Pneumatic gripper housing, 20,000 a year. Datum: tail centre; z along the cylinder, x wide, y thick. It holds a 19.85 piston; rear cover, flange 20.9 by 1, behind a 21 mm DIN 472 ring; front cover, flange 19.9, seat 18.04, stopping at z 33.5. Fingers 10 wide turn on 3.97 pins at x ±15, z 50; M3 screws lock them at y 9.75. M5 ports: -x side, y ±7.5, z 22; -y feeds the rod side, +y the tail through an M6 x 0.5 needle valve at y 7.5, z 7.5, seating on a 1.8 hole 8 deep. Mounting M5: tail (16, 9), (-16, -9), 10 deep; broad faces x ±15, z 29, 8 deep, clear for M4; +x side y ±9.25, z 35, 8 deep. Tail recess 21 +0.05/0, 1.5 deep. Round 4 mm switches enter both narrow sides from the tail. 7 bar; 128 N per pivot.

The switches need undercut slots along the whole length, so the section is extruded in 6063-T6, sawn to 55 mm and machined. Each slot is 4.4 mm wide behind a 3.2 mm neck, and its floor leaves 2.2 mm to the 20 mm bore: 0.7 x 10 / 2.2 = 3.2 MPa.

From the tail the bore steps down to 20 and then 18 mm. The front cover therefore seats on its shoulder under pressure. Hard anodising gives the bore a wearing surface but closes the recess and ring groove, so both are cut 0.04 mm over size. The pivot holes, the front cover's seat and the plug ball's seat need the same room, and without it miss their fits: the 4 mm holes close to 3.96, too tight for the 3.97 pins, the 18 mm seat to 17.96, which doubles the cover's press to 0.08 mm, and the ball's 2.47 mm seat to 2.43, which raises its press from 0.03 to 0.07 mm. They are therefore cut to 4.04, 18.04 and 2.51 mm, and the coat brings them to 4, 18 and 2.47 mm.

The fingers swing in a slot 10.3 mm wide and 13 deep, which leaves 8.6 mm cheeks to carry each pin on both sides. A 23 mm round opening clears the middle.

The +y port lies 14.5 mm from the valve along z. A 2.3 mm drilling from the tail at x -16 joins them, with a seat at its mouth for a 2.5 mm plug ball.

CAD program (build123d, mm):

```python
"""Body."""

from math import radians, tan
from build123d import *

M3 = (3, 0.5)
M5 = (5, 0.8)
M6_FINE = (6, 0.5)
drill_point = 118
tap_lead, drill_past = 2.5, 1.5  # pitches by which the tap goes past the full thread, and the drill past the tap
lead_angle = 30  # lead-in where a seal is pushed into a bore
edge_break = 0.3
body_width, body_thickness, body_length = 42, 27.5, 55
corner_chamfer, profile_radius = 0.7, 0.4
band_width, band_depth = 20, 0.5
channel_width, channel_depth, channel_slope, channel_step, groove_radius = 6, 3.5, 0.8, 0.5, 0.2
neck_width, neck_length = 3.2, 0.6
sensor_width, sensor_floor = 4.4, 12.2  # takes the 4 mm round C-slot switch, with 4.25 free under the lips
slot_width, slot_depth = 10.3, 13
opening_d = 23
opening_floor = 41
pivot_x, pivot_z, pivot_d, pivot_sink = 15, 50, 4, 5
lock_y = 9.75
lock_sink = 3.6
m5_sink = 6
face_x, face_z, face_depth = 15, 29, 8
face_through = 4.3  # passes an M4 bolt (ISO 273, fine), and is still a core hole for M5-6H (4.13 to 4.33)
side_y, side_z, side_depth = 9.25, 35, 8  # tapped 10 deep, of which a screw may use 8
tail_x, tail_y, tail_depth = 16, 9, 10
port_y, port_z, port_depth = 7.5, 22, 5
port_drilling = 2
bore_d = 20
recess_d, recess_depth = 21, 1.5
clip_groove_d, clip_groove_width = 22, 1.1  # DIN 472, bore 21
coat_room = 0.04  # recess, groove, pivot holes and press seats are cut over size, since the hard anodising closes them
recess_cut, clip_groove_cut = recess_d + coat_room, clip_groove_d + coat_room
rear_shoulder, front_shoulder, seat_d = 3.6, 33.5, 18
bore_lead = 0.3
drilling_end = 5  # both air drillings run on to this distance from the middle
valve_z = 7.5
valve_sink, valve_thread_depth, valve_floor, orifice_d = 6.2, 5.25, 8, 1.8
feed_x, ball_d = 16, 2.5
feed_d, feed_top, ball_seat_d, ball_seat_depth = 2.3, 21, 2.47, 2.8
pivot_cut, seat_cut, ball_seat_cut = pivot_d + coat_room, seat_d + coat_room, ball_seat_d + coat_room


def tap_drill(thread):
    return thread[0] - thread[1]


def tap_reach(thread, depth):
    """How deep the tip of the tap goes for this depth of full thread."""
    return depth + tap_lead * thread[1]


def drill_reach(thread, depth):
    return tap_reach(thread, depth) + drill_past * thread[1]


def point_length(d):
    return d / 2 / tan(radians(drill_point / 2))


def lead_length(rise):
    return rise / tan(radians(lead_angle))


def turned(outline):
    """A solid of revolution about Z from (diameter, z) corners."""
    with BuildPart() as piece:
        with BuildSketch(Plane.XZ):
            Polygon(*[(d / 2, z) for d, z in outline], align=None)
        revolve(axis=Axis.Z)
    return piece.part


def hole(*steps, sink=0):
    """A drilled hole down from z = 0: (diameter, depth) steps, the drill's point, a 90 degree countersink."""
    first, (last, depth) = steps[0][0], steps[-1]
    outline = [(0, 0), (sink, 0), (first, (first - sink) / 2)] if sink else [(0, 0), (first, 0)]
    for (d, z), (below, _) in zip(steps, steps[1:]):
        outline += [(d, -z), (below, -z)]
    return turned(outline + [(last, -depth), (0, -depth - point_length(last))])


def tapped(thread, depth, sink):
    return hole((thread[0], tap_reach(thread, depth)), (tap_drill(thread), drill_reach(thread, depth)), sink=sink)


def entering(x, y, z, outward):
    """The place of a hole's mouth, its Z pointing out of the piece."""
    return Plane(origin=(x, y, z), z_dir=outward).location


def cross_slot(width, depth, top):
    """The section, on the YZ plane, of a slot with a lead-in on both edges."""
    side = [(width / 2, top - depth), (width / 2, top - edge_break), (width / 2 + edge_break, top)]
    with BuildSketch(Plane.YZ) as slot:
        Polygon(*side, *[(-y, z) for y, z in reversed(side)], align=None)
    return slot.sketch


def body_section():
    """The extruded outline: chamfered corners, a band on each broad face, a sensor groove in each narrow side."""
    x, y = body_width / 2, body_thickness / 2
    step, step_y = x - channel_depth - channel_slope, channel_width / 2 - channel_slope
    neck = step - channel_step
    quarter = [
        (sensor_floor, sensor_width / 2), (neck - neck_length, sensor_width / 2), (neck - neck_length, neck_width / 2),
        (neck, neck_width / 2), (neck, step_y), (step, step_y), (x - channel_depth, channel_width / 2), (x, channel_width / 2),
        (x, y - corner_chamfer), (x - corner_chamfer, y),
        ((band_width + band_depth) / 2, y), ((band_width - band_depth) / 2, y - band_depth),
    ]
    half = quarter + [(-u, v) for u, v in reversed(quarter)]
    with BuildSketch() as section:
        Polygon(*half, *[(-u, -v) for u, v in half], align=None)
        fillet([v for v in section.vertices() if abs(v.Y) < channel_width and abs(v.X) < x], groove_radius)
        fillet([v for v in section.vertices() if abs(v.Y) > channel_width or abs(v.X) > x - groove_radius], profile_radius)
    return section.sketch


x, y = body_width / 2, body_thickness / 2
lead = lead_length(bore_lead)
clip_top = recess_depth + clip_groove_width
cylinder = turned([
    (0, 0), (recess_cut + 2 * bore_lead, 0), (recess_cut, lead), (recess_cut, recess_depth),
    (clip_groove_cut, recess_depth), (clip_groove_cut, clip_top), (recess_cut, clip_top),
    (recess_cut, rear_shoulder), (bore_d + 2 * bore_lead, rear_shoulder), (bore_d, rear_shoulder + lead),
    (bore_d, front_shoulder), (seat_cut + 2 * bore_lead, front_shoulder), (seat_cut, front_shoulder + lead),
    (seat_cut, opening_floor), (opening_d, opening_floor), (opening_d, body_length - edge_break),
    (opening_d + 2 * edge_break, body_length), (0, body_length),
])
valve_tap = tap_reach(M6_FINE, valve_thread_depth)
valve = turned([
    (0, 0), (valve_sink, 0), (M6_FINE[0], (M6_FINE[0] - valve_sink) / 2), (M6_FINE[0], -valve_tap),
    (tap_drill(M6_FINE), -valve_tap), (tap_drill(M6_FINE), -valve_floor), (0, -valve_floor),
])
section, slot = body_section(), cross_slot(slot_width, slot_depth, body_length)
pivot_hole = hole((pivot_cut, y), sink=pivot_sink)
face_hole = hole((M5[0], tap_reach(M5, face_depth)), (face_through, y), sink=m5_sink)
lock_hole = hole((M3[0], x - pivot_x), sink=lock_sink)
side_hole, tail_hole, port = (tapped(M5, depth, m5_sink) for depth in (side_depth, tail_depth, port_depth))
drilling, orifice = hole((port_drilling, x - drilling_end)), hole((orifice_d, x - drilling_end))
feed = hole((ball_seat_cut, ball_seat_depth), (feed_d, feed_top), sink=ball_d + edge_break)
with BuildPart() as body:
    extrude(section, body_length)
    add(cylinder, mode=Mode.SUBTRACT)
    extrude(slot, x, both=True, mode=Mode.SUBTRACT)
    # Pivots and mounting threads, from both broad faces
    with Locations(*[entering(i * pivot_x, j * y, pivot_z, (0, j, 0)) for i in (-1, 1) for j in (-1, 1)]):
        add(pivot_hole, mode=Mode.SUBTRACT)
    with Locations(*[entering(i * face_x, j * y, face_z, (0, j, 0)) for i in (-1, 1) for j in (-1, 1)]):
        add(face_hole, mode=Mode.SUBTRACT)
    # Set screws of the pivots, and the mounting threads of the narrow side and the tail
    with Locations(*[entering(i * x, lock_y, pivot_z, (i, 0, 0)) for i in (-1, 1)]):
        add(lock_hole, mode=Mode.SUBTRACT)
    with Locations(*[entering(x, j * side_y, side_z, (1, 0, 0)) for j in (-1, 1)]):
        add(side_hole, mode=Mode.SUBTRACT)
    with Locations(*[entering(i * tail_x, i * tail_y, 0, (0, 0, -1)) for i in (-1, 1)]):
        add(tail_hole, mode=Mode.SUBTRACT)
    # Air: the closing port leads straight to the rod side, the opening port down the feed and through the valve
    with Locations(*[entering(-x, j * port_y, port_z, (-1, 0, 0)) for j in (-1, 1)]):
        add(port, mode=Mode.SUBTRACT)
    with Locations(entering(-x, -port_y, port_z, (-1, 0, 0))):
        add(drilling, mode=Mode.SUBTRACT)
    with Locations(entering(-x, port_y, valve_z, (-1, 0, 0))):
        add(valve, mode=Mode.SUBTRACT)
        add(orifice, mode=Mode.SUBTRACT)
    with Locations(entering(-feed_x, port_y, 0, (0, 0, -1))):
        add(feed, mode=Mode.SUBTRACT)

result = body.part
```
